A sealed 40.5 kV fuse link needs an insulating body that joins its two live ends, holds a sand filling round the fuse wire and withstands 5 MPa of arc gas; 50,000 a year are wanted. Measured from the body's middle, a metal cup (bore 22.5 mm, inside corner radius 1.5) is cemented over each end, with its floor stopped by the body at ±231.2 and its rim at ±208.7; a dish in that floor, 13.8 mm across, reaches 1.5 mm into the body. An outer ferrule, 25 mm across with a 23.4 mm bore, ends at ±207.5 and mustn't touch the body. The wire coil, 6.3 mm across, needs at least 4 mm of sand round it, and its carrier slides in on ears 14 mm across. After operation the surface between the ferrules holds the full voltage in clean, damp indoor air.

The surface has to insulate for years and survive the arc's heat, so the body is glazed porcelain. It is extruded as a plain tube and fired. Firing strays about 3%, too much for the cups, so the ends are cut and the seats diamond ground afterwards.

The bore is 15 mm: the 14 mm ears pass, and 4.35 mm of sand lies over the coil. The body is 25 mm across, level with the ferrules. Each seat is 22.35 mm, which leaves 0.075 mm all round for cement. The length is 462.4 mm, so the ends stop the cups at ±231.2.

A 1.5 mm chamfer on each end clears the cup's inside corner. The shoulders stand at ±207.1, 0.4 mm short of the ferrule rims. Their edges have 0.4 mm chamfers, and a 0.4 mm radius at the seat's root eases the stress there.

Behind the end chamfer, the seat's wall is the thinnest, 3.7 mm. At 5 MPa its hoop stress is 5 × (11.175² + 7.5²) / (11.175² − 7.5²) = 13 MPa, well below porcelain's strength.

CAD program (CadQuery, mm):

```python
"""Tube. Glazed porcelain body, ground at each end to one plain seat."""

import cadquery as cq

LENGTH = 465
CAP_D = 25
CAP_L = 25
CAP_T = 0.8
CAP_BORE = CAP_D - 2 * CAP_T
CAP_FIT = 0.1  # interference in the outer cap, which stretches over it
INNER_D = CAP_BORE + CAP_FIT
INNER_T = 0.5
INNER_BORE = INNER_D - 2 * INNER_T
TUBE_D = 25
TUBE_L = LENGTH - 2 * (CAP_T + INNER_T)
TUBE_BORE = 15  # leaves 4.4 of sand over the wire
SEAT_PLAY = 0.15  # on the diameter, for cement
SEAT_D = INNER_BORE - SEAT_PLAY
SEAT_CHAMFER = 1.5
RIM_GAP = 0.4
BODY_L = LENGTH - 2 * (CAP_L + RIM_GAP)
SHOULDER_CHAMFER = 0.4
SHOULDER_R = 0.4  # at the root of the seat

seat = cq.Workplane("XY").cylinder(TUBE_L, SEAT_D / 2).edges("%CIRCLE").chamfer(SEAT_CHAMFER)
body = cq.Workplane("XY").cylinder(BODY_L, TUBE_D / 2).edges("%CIRCLE").chamfer(SHOULDER_CHAMFER)

tube = seat.union(body)
tube = (
    tube.edges("%CIRCLE")
    .filter(
        lambda e: abs(e.radius() - SEAT_D / 2) < 0.01
        and abs(abs(e.Center().z) - BODY_L / 2) < 0.01
    )
    .fillet(SHOULDER_R)
)
tube = tube.faces(">Z").workplane(origin=(0, 0, 0)).hole(TUBE_BORE)

result = tube
```
